- Closes the left side of a humanoid's chest and carries the arm's first drive.
- Datum: that drive's axis, on its mounting face; x ahead, z up, y outboard.
- Drive: 58 mm across, inboard. Pilot 41 mm; eight M3 screws from outside on a 50 mm circle; 3 mm dowel on that circle, straight below. 42 N m peak, and it sheds heat here. The arm's bracket turns at y = 7.
- Frame bars: edges at y = 0, centred on x = −90 and 57, 10 mm wide, from z = −69 to 43. M4 threads at z = −56 and 12.
- Skin lies at y = 6; M4 screws at (−21, −59) and (48, 34).
- Cable socket, 6 × 16 mm, held at (19, −56).
- Gantry boss: M5 at (−77, 30), 620 N if one cord takes the whole robot.
- 20 a year.

Frame and skin leave exactly 6 mm, so this is a 6 mm plate, 157 × 112 mm, reaching over both frame bars. The arm's bracket then turns 1 mm clear of it.

6 mm is enough. The drive's 42 N m puts about 210 N on each of eight M3 screws. Their heads are sunk 3.4 mm, out of the bracket's way. A cord pulling 620 N, 8 mm out on the gantry boss, gives 5 N m, or 0.4 kN in its M5 screw over the boss's 13 mm radius. The thread runs through the full plate.

The skin lies flat on the outside, so the four M4 frame screws are countersunk. The socket sits in a close window, 0.1 mm larger than itself, and is glued there. Three more windows are cut where no screw needs the metal.

Pilot bore, dowel hole and counterbores all want a mill, so the whole plate is milled. 6061 carries the load and leads the drive's heat into the frame.

CAD program (CadQuery, mm):

```python
"""Left shoulder plate. Drawn from the robot's origin: the brief's datum lies at (3, 110, 444), with its axes the same way."""

import cadquery as cq

SHOULDER_X = 3
SHOULDER_Z = 444
CLEARANCE = {3: 3.4, 4: 4.5}
CAP_HEAD = {3: 5.5}  # ISO 4762
SLIP = 0.05
LEAD_IN = 0.5
XT30_BODY = (6, 16)
SMALL_FRAME = dict(plate=6, pilot=41, mount=(8, 3, 50), pin=3)

FRAME_X = (-92, 55)
FRAME_T = 10
FRAME_CHEST = 116
CREASE_Z = (190, 375)
FRAME_TOP = 487
PLATE_T = SMALL_FRAME["plate"]
SHOULDER_FACE = FRAME_CHEST - PLATE_T
FRAME_MIDDLE = [x + FRAME_T / 2 for x in FRAME_X]
SHOULDER_PLATE_SCREWS = [(x, z) for x in FRAME_MIDDLE for z in (388, 456)]
SIDE_SCREWS = [(-18, 385), (51, 478)]
HOIST = (-74, 474)
ARM_PORT = (22, 388)


def rounded(*corners, r):
    """A prism through the plate's thickness, from a side view (x, z) with round corners."""
    return (
        cq.Workplane("XZ", origin=(0, SHOULDER_FACE, 0))
        .polyline(corners).close()
        .extrude(-PLATE_T)
        .edges("|Y").fillet(r)
    )


def pad(u0, u1, v0, v1, r):
    return rounded((u0, v0), (u1, v0), (u1, v1), (u0, v1), r=r)


def mount_seat(plate):
    """Cuts what a plate needs to carry a drive: the pilot bore, the counterbored screw holes and the dowel hole."""
    count, m, pcd = SMALL_FRAME["mount"]
    bore = SMALL_FRAME["pilot"] + SLIP
    inner = cq.Workplane("XZ", origin=(SHOULDER_X, SHOULDER_FACE, SHOULDER_Z))
    outer = cq.Workplane("ZX", origin=(SHOULDER_X, FRAME_CHEST, SHOULDER_Z))
    return (
        plate
        .copyWorkplane(inner)
        .pushPoints([(0, 0)])
        .cskHole(bore, bore + 2 * LEAD_IN, 90)
        .copyWorkplane(outer)
        .polarArray(pcd / 2, 180 / count, 360, count)
        .cboreHole(CLEARANCE[m], CAP_HEAD[m] + 0.6, m + 0.4)
        .copyWorkplane(outer)
        .pushPoints([(-pcd / 2, 0)])
        .hole(SMALL_FRAME["pin"] + 0.03)
    )


def make_left_shoulder_plate():
    plate = pad(FRAME_X[0], FRAME_X[1] + FRAME_T, CREASE_Z[1], FRAME_TOP, 2)

    u, v = (size / 2 + SLIP for size in XT30_BODY)
    x, z = ARM_PORT
    plate = plate.cut(pad(x - u, x + u, z - v, z + v, 1.6))
    plate = plate.cut(rounded((-78, 382), (-28, 382), (-28, 402), (-46, 420), (-46, 442), (-78, 442), r=5.5))
    for window in ((38, 50, 398, 468), (-56, -32, 450, 480)):
        plate = plate.cut(pad(*window, 5.5))

    plate = mount_seat(plate)

    # The outer face's local axes are (z, x)
    outer = cq.Workplane("ZX", origin=(0, FRAME_CHEST, 0))
    return (
        plate
        .copyWorkplane(outer)
        .pushPoints([(z, x) for x, z in SHOULDER_PLATE_SCREWS])
        .cskHole(CLEARANCE[4], 2 * 1.12 * 4, 90)
        .copyWorkplane(outer)
        .pushPoints([(z, x) for x, z in SIDE_SCREWS])
        .hole(4)
        .copyWorkplane(outer)
        .pushPoints([(HOIST[1], HOIST[0])])
        .hole(5)
    )


result = make_left_shoulder_plate()
```
